A pinion at a fixed place drives a stage's table 76 mm left-right through this rack, with at most 0.1 mm of lost motion. The pinion has 19 right-handed helical teeth of module 0.5 at 20°, a pitch radius of 5.05 mm and a height of 3.5 mm; from the middle of the rack's three M2.5 threads in the slide, which are 35 mm apart, the pitch line lies 8 mm to the rear and the pinion's contact moves from 34 mm left to 42 mm right. The slide's seat reaches from 3.9 mm in front of the threads to 3.6 mm behind them, and a cover plate lies 3.5 mm above it. The drive's friction holds the table against about 8 N at the teeth, but a knob forced at either end of travel gives 1 N·m / 5.05 mm = 200 N; 1,000 a year, indoors and dry.

Lost motion is the hard demand, because a rack screwed down at a fixed distance keeps whatever play the tolerances leave. This one can be pushed 0.2 mm either way in its 2.9 mm screw holes until the teeth just close.

A slit 0.4 mm wide behind the teeth leaves a band 1.1 mm thick under their roots. The band yields a little, so a high spot does not bind the closed mesh. The slit goes right through for about 65 mm in the middle of the contact's path and runs out towards the ends, where the 200 N acts on almost solid metal.

The rack is 90 mm long, 3 mm beyond the farthest contact, and 12 mm wide, to reach from the screws to the pinion. It is 3 mm thick, with counterbores 2 mm deep, as a 2.1 mm screw head on top would hit the cover plate.

Brass C360 cuts cleanly and runs well against a steel pinion. The bar is sawn, its teeth are milled with a form cutter set over by 20°, and it is slit and drilled.

CAD program (CadQuery, mm):

```python
"""X rack."""

from math import cos, pi, radians, tan
import cadquery as cq

X_TRAVEL = 76
X_AT = -17
CLEAR = {2: 2.4, 2.5: 2.9, 3: 3.4, 4: 4.5}
PAN = {2: (4.5, 3.2), 2.5: (5.5, 2), 3: (6.5, 2.5), 4: (8.5, 3.5)}  # counterbore and its depth
DISC_D = 20  # the slitting saw, which runs out at the slit's ends
MODULE, TEETH, HELIX, PRESSURE, BACKLASH = 0.5, 19, 20, 20, 0.03
PITCH_R = MODULE * TEETH / cos(radians(HELIX)) / 2
FLANK = tan(radians(PRESSURE)) / cos(radians(HELIX))  # slope of a flank, square to the axis
RACK_PITCH = 2 * pi * PITCH_R / TEETH
KNOB_X = 69
RACK_L = 90
RACK_T = 3
X_RACK_W = 12
X_RACK_X = 44
RACK_SCREWS = (-35, 0, 35)
X_SCREW_BACK = 8
SLIT_W, SLIT_IN, SLIT_DEPTH, SLIT_SHORT = 0.4, 2.4, RACK_T + 0.2, 15  # SLIT_IN counts from the tips
X_SLIT = (KNOB_X - X_RACK_X - X_AT - X_TRAVEL / 2, X_TRAVEL - SLIT_SHORT)  # middle, and length between the saw's centres


def rack(width, slit_at, slit_length):
    """Along x, teeth toward +y, pitch line on y = 0."""
    half = RACK_PITCH / 4 + BACKLASH / 2
    top, root = 2 * MODULE, -1.25 * MODULE
    lean = RACK_T * tan(radians(HELIX))
    bar = cq.Workplane(origin=(0, MODULE - width / 2, 0)).box(RACK_L, width, RACK_T, centered=(True, True, False))
    profile = cq.Wire.makePolygon(
        [cq.Vector(s * (half + y * FLANK), y, 0) for s, y in ((-1, root), (1, root), (1, top), (-1, top))],
        close=True,
    )
    gap = cq.Solid.extrudeLinear(profile, [], cq.Vector(lean, 0, RACK_T))
    gaps = (
        cq.Workplane(origin=(-lean / 2, 0, 0))
        .rarray(RACK_PITCH, 1, int(RACK_L / RACK_PITCH) + 2, 1)
        .eachpoint(lambda loc: gap.moved(loc), useLocalCoordinates=True)
    )
    slit = (
        cq.Workplane("XZ", origin=(0, MODULE - SLIT_IN, 0))
        .center(slit_at, RACK_T - SLIT_DEPTH + DISC_D / 2)
        .slot2D(slit_length + DISC_D, DISC_D)
        .extrude(SLIT_W / 2, both=True)
    )
    return bar.cut(gaps).cut(slit)


def rack_holes(back):
    return [(s, -back) for s in RACK_SCREWS]


result = (
    rack(X_RACK_W, *X_SLIT)
    .copyWorkplane(cq.Workplane(origin=(0, 0, RACK_T)))
    .pushPoints(rack_holes(X_SCREW_BACK))
    .cboreHole(CLEAR[2.5], *PAN[2.5])
)
```
